A drone measures its airspeed with a small tube that sticks out of the left wing. Inside the wing, this piece holds the tube's rear end and hands the pressure on to a hose. Datum: x outward from the centreline, y aft of the leading edge, z up from the chord.

- The tube is 4 mm outside, runs along y at x 857, z 3.6, and ends at y 20. It is pushed in from the front after the wing is closed, through a 4.2 mm hole in the wing's nose that steadies it.
- A rib's flat face at x 877 is the only support.
- A strip fills the nose back to about y 7. At y 14 there is room from z -9 to 14.
- The hose has a 3 mm bore, leads aft and is fitted before the wing is closed. Nobody can reach it afterwards.
- No leaks; the forces are slight.
- Number needed: 30 a year.

Nobody can get at the joint later, so the hose must be on, and stay on, before the tube arrives. One printed piece does both jobs, with a socket in front and a nipple behind.

The block is 10 mm high and 10 mm long, from y 14 to 24, which keeps it clear of the nose strip. It reaches 20 mm sideways to the rib and is glued there by its 10 x 10 mm end face. That is ample, since the wing's nose steadies the tube.

The socket is 4.3 mm wide, for the play that printed bores need, and 6 mm deep. Its floor at y 20 stops the tube at the right depth, and glue seals it. From there a 1.8 mm bore runs through to the nipple, which is 3.8 mm across and stands 8 mm out of the back, so the 3 mm hose has to stretch over it.

PA12 is tough enough for so thin a nipple.

The model, in FreeCAD:

```python
"""Pitot holder. A socket for the tube, with a nipple behind it that takes the hose before the wing is closed.

The origin is on the tube's axis, at the block's front face: x 857, y 14, z 3.6 from the brief's datum.
"""

import FreeCAD as App
import Part
from FreeCAD import Vector

Y = Vector(0, 1, 0)
PRINT_PLAY = 0.3  # in printed bores
NIPPLE_D = 3.6
KINK = 880
RIB_T = 3
KINK_RIBS = (710, KINK - RIB_T)
PITOT_X = 857
PITOT_D = 4
PITOT_Y = (-68, 20)
PITOT_HOLDER_Y = 14
AIR_NIPPLE_L = 8  # for 3 mm hose

reach = KINK_RIBS[1] - PITOT_X
socket_l = PITOT_Y[1] - PITOT_HOLDER_Y

holder = Part.makeBox(reach + 5, socket_l + 4, 10, Vector(-5, 0, -5))
nipple = Part.makeCylinder(NIPPLE_D / 2 + 0.1, AIR_NIPPLE_L + 4, Vector(0, socket_l, 0), Y)
holder = holder.fuse(nipple).removeSplitter()
holder = holder.cut(Part.makeCylinder(0.9, 40, Vector(0, socket_l - 20, 0), Y))
holder = holder.cut(Part.makeCylinder((PITOT_D + PRINT_PLAY) / 2, socket_l, Vector(0, 0, 0), Y))

result = holder.removeSplitter()
Part.show(result)
```
